A patient's harness hangs from a spreader, of which this is the middle piece. Take its pivot as datum: a 10 mm pin in a lined bush, 12 mm outside and 5 wide, inside a swivel jaw that is 12.5 mm wide, 24 mm across and open to 28 mm above the pin. At each side an upright cross plate 5 mm thick, which carries the straps, has its inner face 169.5 mm out and a slot from 94 to 110 mm below the pivot. The hoist can pull with 2,750 N. The spreader must tilt at least 40° each way, and it is wiped with disinfectant. Twenty are needed a year.

Disinfectant and bare hands call for 304 stainless. At 20 a year a flat profile, laser-cut from 5 mm sheet, is the simplest form, and its thickness matches the bush.

Each side carries 1,375 N at 172 mm, so the moment is greatest at the pivot: 237 N m. The yoke is therefore an inverted vee, about 72 mm deep in the middle and 35 at the ends. Beside the eye that gives about 65 MPa.

The top is rounded and stands 22 mm above the pivot, inside the jaw's 28. Its straight flanks meet the jaw at about 50° of tilt, which makes the stop.

A tab 16 mm high at each end enters the cross plate's slot and comes flush with its outer face. It sets the plate's height and squareness for welding.

The model, in build123d:

```python
"""Hanger yoke."""

import math
from build123d import *

HANGER_HALF = 172
HANGER_DROP = 110
HANGER_T = 5
HANGER_TAB = 16
HANGER_EYE = 12
DOWN = (Align.CENTER, Align.CENTER, Align.MAX)
CUT = Mode.SUBTRACT
ORIGIN = [(0, 0)]


def both(v):
    return -v, v


def facing(at, z, x=None):
    """A place whose z points that way."""
    return Location(Plane(origin=at, z_dir=z, x_dir=x))


def mouths(face, level, spots):
    """Places on a face such as "+X"; spots are the two other coordinates, in the order x, y, z."""
    k = "XYZ".index(face[1])
    out = [int(face[0] + "1") * (i == k) for i in range(3)]
    return [facing((*p[:k], level, *p[k:]), out) for p in spots]


def drill(face, level, spots, d, depth):
    with Locations(*mouths(face, level, spots)):
        Cylinder(d / 2, depth, align=DOWN, mode=CUT)


def block(xs, ys, zs, mode=Mode.ADD):
    with Locations((sum(xs) / 2, sum(ys) / 2, sum(zs) / 2)):
        Box(*(abs(b - a) for a, b in (xs, ys, zs)), mode=mode)


def path(points, radii, closed=False):
    """Straights through the points, with an arc of its radius at each corner."""
    points, stops, edges = [Vector(p) for p in points], [], []
    for k, (p, r) in enumerate(zip(points, radii)):
        if not r:
            stops.append((p, None, p))
            continue
        a, b = (points[k - 1] - p).normalized(), (points[(k + 1) % len(points)] - p).normalized()
        half = math.radians(a.get_angle(b)) / 2
        stops.append((p + a * (r / math.tan(half)), p + (a + b).normalized() * (r / math.sin(half) - r), p + b * (r / math.tan(half))))
    for k, (start, middle, end) in enumerate(stops):
        if middle is not None:
            edges.append(Edge.make_three_point_arc(start, middle, end))
        following = stops[(k + 1) % len(stops)][0]
        if (closed or k + 1 < len(stops)) and (following - end).length > 1e-6:
            edges.append(Edge.make_line(end, following))
    return Wire(edges)


def rounded(*corners):
    """A face from corners (x, y) or (x, y, radius)."""
    turn = sum(a[0] * b[1] - a[1] * b[0] for a, b in zip(corners, corners[1:] + corners[:1]))
    corners = corners if turn > 0 else corners[::-1]
    return Face(path([c[:2] for c in corners], [c[2] if len(c) > 2 else 0 for c in corners], closed=True))


def slab(face, z0, z1, plane=Plane.XY, mode=Mode.ADD):
    extrude(plane.offset(z0) * face, amount=z1 - z0, dir=plane.z_dir, mode=mode)


half = HANGER_HALF - HANGER_T / 2
with BuildPart() as yoke:
    slab(rounded((-half, -HANGER_DROP - 10), (half, -HANGER_DROP - 10), (half, 25 - HANGER_DROP), (0, 28, 30), (-half, 25 - HANGER_DROP)), *both(HANGER_T / 2), Plane.YZ)
    block(both(HANGER_T / 2), both(half + HANGER_T), (-HANGER_DROP, HANGER_TAB - HANGER_DROP))
    slab(rounded((-half, -HANGER_DROP - 10), (0, -45, 60), (half, -HANGER_DROP - 10)), *both(HANGER_T), Plane.YZ, CUT)
    drill("+X", HANGER_T / 2, ORIGIN, HANGER_EYE, HANGER_T)

result = yoke.part
```
